Two hull walls of a tracked robot stand 160 mm apart, and this plate joins and closes them at the tail; two are needed a year. Heights are from the wheel axes and sideways positions from the middle: M5 screws come in through each wall at heights 35 and 128, 4 mm in from the plate's outer face, a belly pan is held from below by two M4 screws at ±45 on height −42, and a deck frame lies on top at 145. The plate also takes an M16 charging socket at (0, 121) and lets a 6 mm hexagon key through at (±28.5, 70.25), where rubber plugs made for 10 mm holes in a 3 mm wall keep grit out; it works in grit and keeps the walls square when the 92 kg robot stands on two diagonal corners, with 450 N at each.

The wall screws need thread in the plate's edge, while the plugs need a 3 mm wall. One thickness can't serve both, so I start from 8 mm 6061-T6 and mill two pockets 5 mm deep from the inside. That leaves a 3 mm skin within a thick frame, and the outer face stays flat.

The frame is 17 mm wide at the sides. An M5 thread 11.5 mm deep, with its drill point, ends about 2.6 mm short of the pocket. The lower bar is also 17 mm high and takes the M4 threads for the belly pan. A 6 mm rib between the pockets ties the sides together and, with the skin, resists racking.

The socket's 16.2 mm hole and the two 10 mm key holes pass through the skin. The blank is cut by laser, the pockets are milled in one clamping, and the edges are tapped in a jig. It is black anodised.

The part in build123d (millimetres):

```python
"""Tail plate."""

import math
from build123d import *

WALL_Z = 80
HULL_TOP = 145
END_PLATE = 8
END_FOOT = -42
TAIL_SCREWS = (35, 128)
END_EDGE_Y = 45
CHARGE_SOCKET = (0, 121)
PORT_HOLE_D = 16.2
END_SKIN = 3
KEY_HOLE_D = 10  # for the hexagon key that turns the gearbox worm behind each hole
WORM_M = 2.5
WORM_D = 28
WHEEL_TEETH = 45
WORM_Y, WORM_Z = (WORM_D + WORM_M * WHEEL_TEETH) / 2, 28.5
THREAD = {2: 0.4, 2.5: 0.45, 3: 0.5, 4: 0.7, 5: 0.8, 6: 1, 8: 1.25}


def facing(point, normal):
    """A place on a face, with z pointing out of it."""
    return Plane(origin=point, z_dir=normal).location


def chamfered(profile):
    """The corners of a turned profile, with its chamfers cut."""
    corners = []
    for k, (r, z, *size) in enumerate(profile):
        for other in (profile[k - 1], profile[(k + 1) % len(profile)]) if size else ():
            share = size[0] / math.dist((r, z), other[:2])
            corners.append((r + (other[0] - r) * share, z + (other[1] - z) * share))
        if not size:
            corners.append((r, z))
    return corners


def half_section(profile):
    return Face(Wire.make_polygon([(r, 0, z) for r, z in chamfered(profile)]))


class Drilled(BasePartObject):
    """A hole of this (radius, depth) profile, cut down from each active location."""

    def __init__(self, *steps):
        profile = [(0, 0), *((r, -depth) for r, depth in steps)]
        super().__init__(Solid.revolve(half_section(profile), 360, Axis.Z), mode=Mode.SUBTRACT)


def plain_hole(d, depth):
    Drilled((d / 2, 0), (d / 2, depth), (0, depth))


def blind_thread(size, depth):
    core, bottom = (size - THREAD[size]) / 2, depth + 2 * THREAD[size]
    Drilled((size / 2, 0), (size / 2, depth), (core, depth), (core, bottom), (0, bottom + 0.6 * core))


KEY_HOLES = [(s * WORM_Z, WORM_Y) for s in (-1, 1)]


def end_plate(screws):
    """Seen from inside the hull, with its tapped edges."""
    with BuildPart() as plate:
        with BuildSketch():
            with Locations((0, END_FOOT)):
                Rectangle(2 * WALL_Z, HULL_TOP - END_FOOT, align=(Align.CENTER, Align.MIN))
        extrude(amount=END_PLATE)
        with Locations(*[facing((s * WALL_Z, y, END_PLATE / 2), (s, 0, 0)) for s in (-1, 1) for y in screws]):
            blind_thread(5, 11.5)
        with Locations(*[facing((s * END_EDGE_Y, END_FOOT, END_PLATE / 2), (0, -1, 0)) for s in (-1, 1)]):
            blind_thread(4, 9.5)
    return plate.part


with BuildPart() as plate:
    add(end_plate(TAIL_SCREWS))
    with BuildSketch(Plane.XY.offset(END_PLATE)):
        with Locations((0, 8)):
            RectangleRounded(126, 66, 8)
        with Locations((0, 92)):
            RectangleRounded(126, 90, 8)
    extrude(amount=END_SKIN - END_PLATE, mode=Mode.SUBTRACT)
    with Locations((*CHARGE_SOCKET, END_PLATE)):
        plain_hole(PORT_HOLE_D, END_PLATE)
    with Locations(*[(x, y, END_PLATE) for x, y in KEY_HOLES]):
        plain_hole(KEY_HOLE_D, END_PLATE)

result = plate.part
```
